We need one small part for two jobs, four in each machine and 96 a year. Two carry a pile of empty bins by the rim. Two stand upright in a roller lane and stop full bins by the foot.

It sits on a guided cylinder's slide, which is 80 mm wide and has two M5 threads 50 mm apart. From the line through those threads, the slide ends 5 mm ahead, the bin's rim begins 10.5 mm ahead, and the bin's wall is 20.5 mm ahead. The slide draws back 20 mm to let go.

In the lane the part rises between the feet of two touching bins, which leave a gap of 27 mm. Its end stands 11 mm above the rollers.

A pair carries 70 N of bins in a pile 1.1 m high. A waiting queue presses on a stop with up to 70 N, and a 15 kg bin may arrive at 0.3 m/s.

A plain plate can be both shelf and stop, so I make one laser-cut piece of 4.76 mm S235, zinc-plated because bins would rub paint off.

Its edge reaches 18.5 mm ahead of the screws. That puts 8 mm under the rim and leaves 2 mm to the bin's wall. Drawn back 20 mm, it clears the rim by 12 mm.

It is 120 mm wide, 20 mm more than the slide on each side. A tall pile gets a broad seat against rocking, and a bin in the lane meets a broad face that keeps it square.

The overhang beyond the slide is 13.5 mm. Bending under 70 N is about 2 MPa, so the arriving bin decides: even a 1,000 N knock at the edge gives 13,500 / 453 = 30 MPa. In the lane the thin plate fits the 27 mm gap with room for bins that stop unevenly. Two 5.5 mm holes take the screws.

CAD program (FreeCAD, mm):

```python
"""Finger. Two carry the empties, and two stand upright as the lane's stops.

y = 0 is the bin's middle, so the screws are at y = 191 and ahead is toward -y; z = 0 lies on the slide.
"""

import FreeCAD as App
import Part
from FreeCAD import Vector

PL5 = 4.76
CLEAR = {3: 3.4, 4: 4.5, 5: 5.5, 6: 6.6, 8: 9, 10: 11, 12: 13.5}  # ISO 273 medium holes
BIN_L = 361
FINGER_TIP = BIN_L / 2 - 8
FINGER_PLATE_Y = 186
FINGER_SCREWS = [(x, FINGER_PLATE_Y + 5) for x in (-25, 25)]


def holes(shape, span, d, centres):
    depth = span[1] - span[0]
    tools = [Part.makeCylinder(d / 2, depth + 2, Vector(x, y, span[0] - 1)) for x, y in centres]
    return shape.cut(tools)


part = Part.makeBox(120, FINGER_PLATE_Y + 13 - FINGER_TIP, PL5, Vector(-60, FINGER_TIP, 0))
part = part.makeFillet(4, [e for e in part.Edges if e.BoundBox.ZLength > PL5 / 2])
part = holes(part, (0, PL5), CLEAR[5], FINGER_SCREWS)

result = part
Part.show(result)
```
